When a gripper is changed, it must come back to the same centre on the robot's tool flange. The flange offers an 80 mm pilot bore, 8 mm deep. Facing it, the gripper's aluminium plate has an 80 mm bore, 6 mm deep, above a 64 mm through hole. This part joins the two bores, stays with the plate when the gripper comes off, and slides into the flange by hand. Screws and a dowel clamp the joint, so a side force of about 1.3 kN reaches the part only if they slip. The yearly need is 300, for dusty halls.

One diameter has to grip and the other to slide, though both bores are 80 mm. So the ring has two fits. Its lower 5 mm measure 80.08 mm and are pressed into the plate; above a short taper it measures 79.98 and slides into the flange.

It is 13 mm high. Six sit in the plate and seven enter the pilot, which leaves 1 mm at the bottom, so the flat faces always meet first. Chamfers of 0.8 mm lead both ends in.

I turn it from thick-walled C45 tube, because steel wears less than aluminium when grippers are changed often. The tube's own 64 mm bore stays as it is: nothing fits in it, and it matches the plate's hole.

The model, in build123d:

```python
"""Centring ring."""

from build123d import *

LEAD_IN = 0.8
TOOL_PILOT = 80
ADAPTER_HOLE = 64
RING_H = 13
RING_IN = 6


def stepped(*profile):
    """Revolves (diameter, z) points about Z."""
    with BuildSketch(Plane.XZ) as half:
        Polygon(*[(d / 2, z) for d, z in profile], align=None)
    revolve(half.sketch, Axis.Z)


PLAY = 0.02
RING_FOOT = TOOL_PILOT + 0.08  # its lower end is pressed into the adapter
RING_OUTLINE = [(RING_FOOT - 2 * LEAD_IN, 0), (RING_FOOT, LEAD_IN), (RING_FOOT, RING_IN - 1), (TOOL_PILOT - PLAY, RING_IN - 0.5), (TOOL_PILOT - PLAY, RING_H - LEAD_IN), (TOOL_PILOT - 2 * LEAD_IN, RING_H)]

with BuildPart() as part:
    stepped((ADAPTER_HOLE, 0), *RING_OUTLINE, (ADAPTER_HOLE, RING_H))

result = part.part
```
